Three live busbars cross the rear of a cable way, and an electrician may work there with the door open. We need a guard that no finger gets past, yet the bars' transport joint must be bolted up from the front with the guard in place. The joint should stay visible.

Datum: x from the cable way's left edge, y rearward from the frame's front, z from the floor.

- Bars: 80 high, front faces at y 480, centred on z 1,470, 1,655 and 1,840.
- Joint: at x 320, with plates 82 x 80 on each bar. A separate cover, 132 x 498, closes the access.
- Left: a cell wall at x -45.5, ending at y 462 above z 1,396. Right: a partition at x 413.
- Rear struts: faces at y 540, z 1,545 and 1,765, with slots 12.2 high and 2.4 wide at x -48.5 and 405.
- Rear uprights: within 14 of x 0 and of x 425, from y 510.
- Depth strut: a Z section with its web's top at z 1,930, from x -41.5 to -14 and y 55 to 545. Its lower leg, at x -41.5, reaches down to z 1,902; its upper leg, at x -14, reaches up to z 1,955.
- Roof: z 2,000. Rear panel: y 600.

Yearly number: 200.

Because the joint has to stay visible behind the guard, I cut and bend it from clear flame-retardant polycarbonate, 2 mm thick. As an insulator it may stand 16 mm from the bars.

The front face runs from z 1,400 to 1,990 and almost fills the width between cell wall and partition. At the bottom it turns rearward to y 596, so that nobody reaches up behind it. This floor is cut out round the uprights.

At the upper left the sheet is cut away to its top edge, because it is lifted in past the depth strut. A plain cut-out leaves an opening about 30 wide and 70 high above the strut's web; a finger that comes over the strut gets through, and the top bar lies only 75 mm below the strut's upper edge. So the sheet is folded forward there into a flap, 62 high and 200 long. It stands 4 mm beside the strut's upper leg and leaves 10 mm under the roof, too little for a test finger 12 mm thick. In front of the flap, from y 262 forward, a finger can still come over the strut, but from there the bar is 230 mm away, and the test finger is 80 mm long. The screen comes in sideways from the left, 150 mm in front of its place; there the flap still clears the front uprights, which end at y 90, by 22 mm.

Four ears, 36 high, reach back to the struts. They pass through the gaps between the bars, with 17 mm or more to the copper, and end in split tabs that snap into the struts' slots. No screw has to be driven beside the bars.

Before the joint is a window of 110 x 476. The 82 mm plates pass it with 14 mm at each side, and it spans all three bars, which take up 450 in height. Four slots round it hold the separate cover.

The part in FreeCAD (millimetres):

```python
"""Joint screen. The transport joint's bolts and plates pass through its window."""

import FreeCAD as App
import Part
from FreeCAD import Vector

NARROW = 425
DEPTH = 600
CELL_BAY = 575
LEFT = {"feeder": NARROW}
THICK = 2
POST_SIDE = 48
POST_STEP = 14
POST_DEPTH = 90
STRUT_REACH = 45.5
STRUT_PLAY = 4
BAR = 10
MAIN_Y = 480
MAIN_Z = 1655
MAIN_PITCH = 185
BAR_SPLIT = 1320
SUPPORT_HEIGHT = 50
SUPPORT_HOLES = 220
BAR_SCREEN_Z, BAR_SCREEN_EAR, BAR_SCREEN_INSET = (1400, 1990), 36, (STRUT_REACH + 3, POST_STEP + 6)  # its ears stand so far left of its bay's edges
BAR_SCREEN_Y, JOINT_WINDOW, JOINT_COVER = 462.2, (110, 476), (132, 498, 20)  # the screen's face; the window before the transport joint, and its cover
CELL_STRUTS = (495, 1930)
STRUT_FLAP = 200  # the screen's flap reaches so far forward beside the depth strut
COVER_TAB = 12
TAB_SLOT = (COVER_TAB + 0.2, THICK + 0.4)


def block(x, y, z):
    return Part.makeBox(x[1] - x[0], y[1] - y[0], z[1] - z[0], Vector(x[0], y[0], z[0]))


def both(size, middle=0):
    return middle - size / 2, middle + size / 2


def grid(us, vs):
    return [(u, v) for u in us for v in vs]


def slot(a, b, width, way):
    """A slot with round ends about a and b, extruded by way."""
    along = (b - a).normalize() * (width / 2)
    side = way.cross(b - a).normalize() * (width / 2)
    wire = Part.Wire([
        Part.LineSegment(a + side, b + side).toShape(),
        Part.Arc(b + side, b + along, b - side).toShape(),
        Part.LineSegment(b - side, a - side).toShape(),
        Part.Arc(a - side, a - along, a + side).toShape(),
    ])
    return Part.Face(wire).extrude(way)


def folded(line, t, way):
    """Sheet of thickness t that follows the middle line, extruded by way. Its bends are square, with inside radius t."""
    radius = 1.5 * t  # of the middle line
    points = [Vector(*p) for p in line]
    ways = [(b - a).normalize() for a, b in zip(points, points[1:])]
    lefts = [way.cross(w).normalize() for w in ways]
    sides = []
    for side in (t / 2, -t / 2):
        edges = []
        last = points[0] + lefts[0] * side
        for corner, a, b, left_a, left_b in zip(points[1:], ways, ways[1:], lefts, lefts[1:]):
            start, end = corner - a * radius + left_a * side, corner + b * radius + left_b * side
            centre = corner + (b - a) * radius
            middle = centre + (a - b).normalize() * (start - centre).Length
            edges.append(Part.LineSegment(last, start).toShape())
            edges.append(Part.Arc(start, middle, end).toShape())
            last = end
        edges.append(Part.LineSegment(last, points[-1] + lefts[-1] * side).toShape())
        sides.append(edges)
    first, final = [Part.LineSegment(points[k] + lefts[k] * (t / 2), points[k] - lefts[k] * (t / 2)).toShape() for k in (0, -1)]
    wire = Part.Wire(sides[0] + [final] + sides[1][::-1] + [first])
    return Part.Face(wire).extrude(way)


def split_tab(shape, x, y, z):
    """On the edge of a plastic sheet; the tab points along y and snaps through a steel sheet."""
    half = COVER_TAB / 2
    barb = [(half, 0), (half, THICK + 0.1), (half + 0.7, THICK + 0.1), (half - 1, THICK + 6)]
    barb += [(-u, v) for u, v in barb[::-1]]
    near, way = x - THICK / 2, Vector(THICK, 0, 0)
    outline = Part.makePolygon([Vector(near, y + v, z + u) for u, v in barb + barb[:1]])
    tab = Part.Face(outline).extrude(way)
    gaps = [slot(Vector(near, y - 9.5, z), Vector(near, y + 9.5, z), 5, way)]
    gaps += [block(both(THICK, x), (y - 12, y), both(2, w)) for w in both(COVER_TAB + 2, z)]
    return shape.fuse(tab).cut(gaps)


def joint_cover_tabs(x=0, z=0):
    return grid(both(JOINT_COVER[0] - THICK, x), both(2 * MAIN_PITCH, z))


bay = NARROW
joint = BAR_SPLIT - LEFT["feeder"] - CELL_BAY

(floor, top), face, web, heights = BAR_SCREEN_Z, BAR_SCREEN_Y + THICK / 2, MAIN_Y + BAR + SUPPORT_HEIGHT, both(SUPPORT_HOLES, MAIN_Z)
left, right = ears = -BAR_SCREEN_INSET[0], bay - BAR_SCREEN_INSET[1]
sheet = both(THICK, face)

start, end = left + 1.5 * THICK, bay - POST_STEP - 1
part = folded([(start, face, top), (start, face, floor), (start, DEPTH - 2 * THICK, floor)], THICK, Vector(end - start, 0, 0))
for z in heights:
    part = part.cut(block((right - 1.5 * THICK, bay), sheet, both(BAR_SCREEN_EAR + 2 * THICK, z)))
    low = z - BAR_SCREEN_EAR / 2
    strip = folded([(left, web, low), (left, face, low), (right, face, low), (right, web, low)], THICK, Vector(0, 0, BAR_SCREEN_EAR))
    for x in ears:
        strip = split_tab(strip, x, web, z)
    part = part.fuse(strip)

# round the uprights
part = part.cut(block(both(2 * POST_STEP + 4), both(2 * POST_SIDE + 6, DEPTH), both(THICK, floor)))
for x in both(2 * POST_STEP - THICK):
    a, b = [Vector(x, y, floor - THICK / 2) for y in both(2 * POST_DEPTH + 6 - (THICK + 4), DEPTH)]
    part = part.cut(slot(a, b, THICK + 4, Vector(0, 0, THICK)))

for x, drop in ((STRUT_REACH - STRUT_PLAY, 32), (POST_STEP, 4)):  # round the depth strut
    part = part.cut(block((left, 4 - x), sheet, (CELL_STRUTS[1] - drop, top)))

# the flap beside the strut's upper leg keeps fingers from coming over the strut; its fold is relieved below
flap, low = 4 - POST_STEP + THICK / 2, CELL_STRUTS[1] - 4
part = part.cut(block((left, flap + 1.5 * THICK), sheet, (low, top)))
low += THICK
part = part.fuse(folded([(0, face, low), (flap, face, low), (flap, BAR_SCREEN_Y - STRUT_FLAP, low)], THICK, Vector(0, 0, top - low)))

window = block(both(JOINT_WINDOW[0], joint), sheet, both(JOINT_WINDOW[1], MAIN_Z))
window = window.makeFillet(6, [e for e in window.Edges if e.BoundBox.YLength > THICK / 2])
part = part.cut(window)
for x, z in joint_cover_tabs(joint, MAIN_Z):
    part = part.cut(block(both(TAB_SLOT[1], x), sheet, both(TAB_SLOT[0], z)))

result = part.removeSplitter()
Part.show(result)
```
